A motor's encoder pokes out through the side of a cast elbow housing; please cover it. Zero is the motor's axis on the milled pad, z outward. The encoder is 62 mm across and 26 mm high. Its 18 mm plug points along +x, 12 mm above the pad, and ends at x = 49; a 6 mm lead bends away from there. The pad spans two circles, 107 mm radius at zero and 67 mm at x = 106, but is cut off flat 101 mm from zero, towards 128° from +x. M6 threads: (-98, 0), (-25, ±95), (85, ±71), (164, 0). A gasket takes 1.2 mm. Screw tips of a neighbouring box end 35 mm above the pad. Dust, splashes, knocks. 1,000 a year.

There are 35 mm to the neighbour's screws and 26 mm of encoder, so the roof has little choice. I make the cover 33 mm high with a 5 mm roof. On its gasket it reaches 34.2 mm, and 3.2 mm remain over the encoder. Only 0.8 mm remain under the screw tips, and a raw casting can stray by more. So the cover lies on its roof while the rim is faced, to a height of 33 mm at most.

The outline spans circles of 106 and 66 mm radius, just inside the pad. The smaller end gives the plug and its lead room to bend.

Where the pad is cut off, the cover overhangs by 5 mm. A 5 mm wall would have nothing to stand on there, so the rim is 10 mm wide all round and still bears on 5 mm.

Sand-cast A356 gives this shape in one piece with its six screw bosses. If the inside of the wall stood straight, it would drag on the sand for 23 mm, and straight bosses all the way up, and the sand would tear there. So the wall leans in by 1.5°, and the bosses widen by as much on each side, from 18.5 mm across at the rim to 20 mm under the roof. The heads sit 24 mm above the rim, let into the 20 mm rounding of the edge. Their outer sides are bare there, but they stay 3 mm below the roof and over 2 mm inside the wall, so a flat knock on either misses them. The rim is faced, and the seats and holes are cut on the mill.

The part in CadQuery (millimetres):

```python
"""J3 motor cover. Its rim is z = 0 here, which lies on the gasket, 1.2 mm above the pad."""

import math
import cadquery as cq

STOCK, DRAFT = 3, 1.5  # machining stock and draft of the castings
CLEARANCE = 6.6
COUNTERBORE = 11
COVER_WALL = 5
OUTLINE = ((0, 0, 106), (106, 0, 66))
HEIGHT, EDGE, SEAT = 33, 20, 24
SPOTS = [(-98, 0), (-25, 95), (-25, -95), (85, 71), (85, -71), (164, 0)]
J3_COVER_RIM = 10  # the cover overhangs the pad where that is cut off, and its rim still bears on the gasket there


def spanned(z, shrink=0):
    """The flat outline that a band takes round the two circles (x, y, r)."""
    (xa, _, ra), (xb, _, rb) = OUTLINE
    angle = math.acos((ra - rb) / (xb - xa))
    c, s = math.cos(angle), math.sin(angle)
    ra, rb = ra - shrink, rb - shrink
    return (
        cq.Workplane("XY", origin=(0, 0, z))
        .moveTo(xa + ra * c, ra * s)
        .threePointArc((xa - ra, 0), (xa + ra * c, -ra * s))
        .lineTo(xb + rb * c, -rb * s)
        .threePointArc((xb + rb, 0), (xb + rb * c, rb * s))
        .close()
    )


def prism(z0, z1, shrink=0):
    """The outline at z0, drawn up to z1 with draft."""
    return spanned(z0, shrink).extrude(z1 - z0, taper=DRAFT)


skin = prism(-STOCK, HEIGHT).faces(">Z").edges().fillet(EDGE)

# the bosses widen towards the roof, so that they leave the sand
bosses = (
    cq.Workplane("XY", origin=(0, 0, -10))
    .pushPoints(SPOTS)
    .circle((COUNTERBORE + 7) / 2)
    .extrude(HEIGHT + 10, taper=-DRAFT)
)
room = (
    prism(-STOCK - 3, HEIGHT - COVER_WALL, COVER_WALL)
    .faces(">Z")
    .edges()
    .fillet(EDGE - COVER_WALL + 1)
    .intersect(prism(-10, HEIGHT, J3_COVER_RIM))
    .cut(bosses)
)

stock = cq.Workplane("XY", origin=(0, 0, -10)).box(400, 400, 10, centered=(True, True, False))

result = (
    skin.cut(room)
    .cut(stock)
    .copyWorkplane(cq.Workplane("XY", origin=(0, 0, HEIGHT)))
    .pushPoints(SPOTS)
    .cboreHole(CLEARANCE, COUNTERBORE, HEIGHT - SEAT)
)
```
